Two of these pins place a tool holder fork on its rack, so that a replacement fork comes back to the same spot. Take the rack face as datum.

On the rack side, the pin enters a 6 H8 hole, 8 mm deep, and must slide in by hand with under 0.1 mm of clearance. On the fork side, it sits in a steel core with a 5 H7 through hole, 9.1 mm long from the datum, countersunk to 5.4 mm at the mouth. It must stay in the core when the fork is lifted off, and must not come out at the far end.

The holder is pushed in with up to 150 N along the rack face, and one pin may have to take all of it. There is wood dust and some coolant mist. With two to a fork, we need 20,000 a year.

A stepped pin does both jobs, and its step sets the depth. The rack end is 5.94 mm in diameter and 6 mm long, which leaves 0.06 to 0.08 mm of clearance in the H8 hole before plating. A 0.6 mm chamfer helps it find the hole.

The shank is 5.02 mm, a light press fit in 5 H7. It is 8.5 mm long, so it ends 0.6 mm inside the core, and its last 0.6 mm tapers at 30° to start straight. The shoulder clears the countersink and lands on flat steel.

Strength is no issue. With 150 N near the tip, 5.4 mm out, the shank sees 810 / 12.4 = 65 MPa. Free-cutting steel is therefore enough, and it suits an automatic lathe at 20,000 a year. Both diameters are turned in one chucking to run true to each other. Nickel plating keeps off rust.

The model, in CadQuery:

```python
"""Locating pin."""

import cadquery as cq

PIN_D = 6
PIN_PLAY, PIN_TIGHT = 0.06, 0.02  # in the rack and in the core, before plating
PIN_L, SHANK_D, SHANK_L = 6, 5, 8.5
PIN_CHAMFER = 0.6
LEAD_IN, LEAD_ANGLE = 0.6, 30

pin = (
    cq.Workplane("XY")
    .circle((PIN_D - PIN_PLAY) / 2)
    .extrude(PIN_L)
    .faces(">Z")
    .edges()
    .chamfer(PIN_CHAMFER)
)

# Shank, pressed into the core up to the shoulder
pin = (
    pin.faces("<Z")
    .workplane()
    .circle((SHANK_D + PIN_TIGHT) / 2)
    .extrude(SHANK_L - LEAD_IN)
    .faces("<Z")
    .workplane()
    .circle((SHANK_D + PIN_TIGHT) / 2)
    .extrude(LEAD_IN, taper=LEAD_ANGLE)
)

result = pin
```
